Under a ceiling-hung food robot, a service panel closes the hole in the housing's floor. Staff reach up to it to release the brakes. 200 are needed yearly.
- Housing: opening 76 mm across, with a foam seal round it out to 91 mm. Six M4 threads on a 101 mm circle. The flat seat is 112 mm across.
- To carry: three push buttons and one hose union, each with an M12 thread, an 18 mm hexagon nut inside and a collar up to 19.6 mm across outside.
- Also a battery holder with a 20 mm thread, flatted 9.3 mm from its axis, a 24 mm nut inside and a 26 mm bezel outside. Its cap is screwed by hand, and the holder must not turn with it.
- Hosed daily with cleaning agents.

Everything has to fit through a 76 mm opening, so the layout starts from the nuts. The battery holder goes in the middle. The buttons and the union stand round it on a 26 mm radius. There the corners of the M12 nuts stay at least 1.7 mm from those of the holder's nut and 1.6 mm inside the opening.

The plate is a 110 mm disc of 3 mm stainless 304, which needs no paint that fingers and tools would chip. It is laser cut complete and tumbled. The M12 holes are 12.3 mm. The centre hole is 20.4 mm with a flat 9.5 mm from its axis, so the holder cannot turn when its cap is screwed. Six 4.5 mm holes take the fixing screws outside the seal.

The model, in FreeCAD:

```python
"""Button plate."""

import FreeCAD as App
import Part
from FreeCAD import Vector
from math import cos, radians, sin

BUTTON_PLATE_D, BUTTON_PLATE_T, BUTTON_PLATE_PCD, BUTTON_R = 110, 3, 101, 26
HOLDER_D = 20
HOLDER_FLAT = 9.3
CLEAR = {3: 3.4, 4: 4.5, 5: 5.5, 6: 6.6, 8: 9, 10: 11}


def polar(r, angle):
    return r * cos(radians(angle)), r * sin(radians(angle))


def ring_of(pcd, count, start=0):
    """Places on a bolt circle."""
    return [polar(pcd / 2, start + 360 * k / count) for k in range(count)]


FLOOR_SCREWS = ring_of(BUTTON_PLATE_PCD, 6, 30)
BUTTONS, BULKHEAD = [polar(BUTTON_R, a) for a in (0, 180, 270)], polar(BUTTON_R, 90)


def disc(d, thickness, *holes):
    """A flat round blank with holes given as (places, diameter)."""
    blank = Part.makeCylinder(d / 2, thickness)
    for places, size in holes:
        for x, y in places:
            blank = blank.cut(Part.makeCylinder(size / 2, thickness, Vector(x, y, 0)))
    return blank


plate = disc(BUTTON_PLATE_D, BUTTON_PLATE_T, ([*BUTTONS, BULKHEAD], 12.3), (FLOOR_SCREWS, CLEAR[4]))

# a flat keeps the cell holder from turning with its cap
holder = Part.makeCylinder(HOLDER_D / 2 + 0.2, BUTTON_PLATE_T)
holder = holder.cut(Part.makeBox(2, HOLDER_D, BUTTON_PLATE_T, Vector(HOLDER_FLAT + 0.2, -HOLDER_D / 2, 0)))
plate = plate.cut(holder)

result = plate
Part.show(result)
```
